Inside a robot's round riser, eight equally spaced supports help to carry the deck on which the robot stands. Design one support.

- It stands on a floor ring whose top face is the datum, and reaches the deck's underside 224.6 mm above.
- Radially it has the space between the ring's inner edge, at radius 490 mm, and the riser's wall, whose inner face is at radius 556.5 mm.
- The robot tilts the deck with up to 25 kN m and weighs 15 kN with its load. Assume that the wall carries nothing: the worst support then sees about 14 kN of compression, and 10 kN of tension when the robot leans the other way.
- Ring and deck are mild steel; the riser is painted as a whole.
- 12,000 supports a year.

The load runs straight up and down, so a plain upright plate is enough. It is laser-cut from 12.7 mm S235, which welds readily to the mild-steel ring and deck.

The height is the full 224.6 mm between them. The depth is 60 mm: against the wall, the plate's inner edge still stands about 6 mm outside the ring's bore, so its whole foot is supported.

The section is 60 × 12.7 = 762 mm², and 14 kN gives 18 MPa. Buckling is no concern, as the plate is only about 18 times as tall as it is thick and is held at both ends. In tension the welds along both sides of the 60 mm ends carry the 10 kN.

A rectangle has no left or right hand and nests with little waste, which counts at 12,000 a year.

The part in build123d (millimetres):

```python
"""Riser rib. Its height runs along y, from the floor ring's top face at y = 0; x = 0 is its edge at the riser's wall."""

from build123d import *

RISER_H = 280
FLOOR_FLANGE_T = 25.4
DECK_T = 30
RIB_W = 60
RIB_T = 12.7

with BuildPart() as rib:
    Box(RIB_W, RISER_H - FLOOR_FLANGE_T - DECK_T, RIB_T, align=(Align.MAX, Align.MIN, Align.CENTER))

result = rib.part
```
